Ten of a robot's servos sit in forks. On one face the servo's horn drives the fork; on the other the fork needs a free disc that turns on the same axis. Please design the disc, ten a year.

Take the servo's rear face as datum. The fork plate's inner face lies 4.5 mm from it. A shoulder screw stands on the axis, with a shoulder 4 mm in diameter and 5 mm long, and carries a plain bush of 4 x 5.5 mm, 4 mm long. Some servos have a cover plate with a 19 mm hole round the axis, and the disc turns inside that.

The forks have 2.2 mm holes on a 13 mm circle. Depending on the joint there are four, five or eight of them, at various multiples of 45°. M2 x 5 screws come through plates of 1.52 or 1.9 mm. The worst load is about 110 N across the axis.

One disc has to suit every fork, so I put eight M2 threads at 45° steps on the 13 mm circle. Any of the hole patterns then finds its threads.

The disc is 18 mm across, which leaves 0.5 mm all round inside the cover plate's hole. It is 4 mm thick, the length of the bush, and so stands 0.5 mm off the servo and doesn't rub. The screws reach in by 3.1 to 3.5 mm and can't come out on the servo's side.

The bush is pressed into a 5.5 mm bore. At 110 N its pressure is 110 / (4 x 4) = 7 MPa, light for a plain bush that only swings. Between bore and threads there are 2.75 mm of metal, and 1.5 mm from the threads to the rim.

6061-T6 bar is turned and reamed in one clamping, so that rim and bore run true. The threads follow in a drill jig.

The part in CadQuery (millimetres):

```python
"""Idler. The face against the fork plate lies on z = 0, and the servo's rear face at z = -4.5."""

import math
from functools import cache
import cadquery as cq

BREAK = 0.3
HORN_D = 18
HORN_PCD = 13
ALL_ROUND = range(0, 360, 45)
IDLER_T = 4
IDLER_BORE = 5.5


def sin(degrees):
    return math.sin(math.radians(degrees))


def cos(degrees):
    return math.cos(math.radians(degrees))


def on_horn(angles):
    return [(HORN_PCD / 2 * cos(a), HORN_PCD / 2 * sin(a)) for a in angles]


@cache
def make_idler():
    return (
        cq.Workplane("XY")
        .circle(HORN_D / 2)
        .extrude(-IDLER_T)
        .faces(">Z")
        .edges()
        .chamfer(BREAK)
        .faces(">Z")
        .workplane(origin=(0, 0, 0))
        .hole(IDLER_BORE)
        .pushPoints(on_horn(ALL_ROUND))
        .hole(2)
    )


result = make_idler()
```
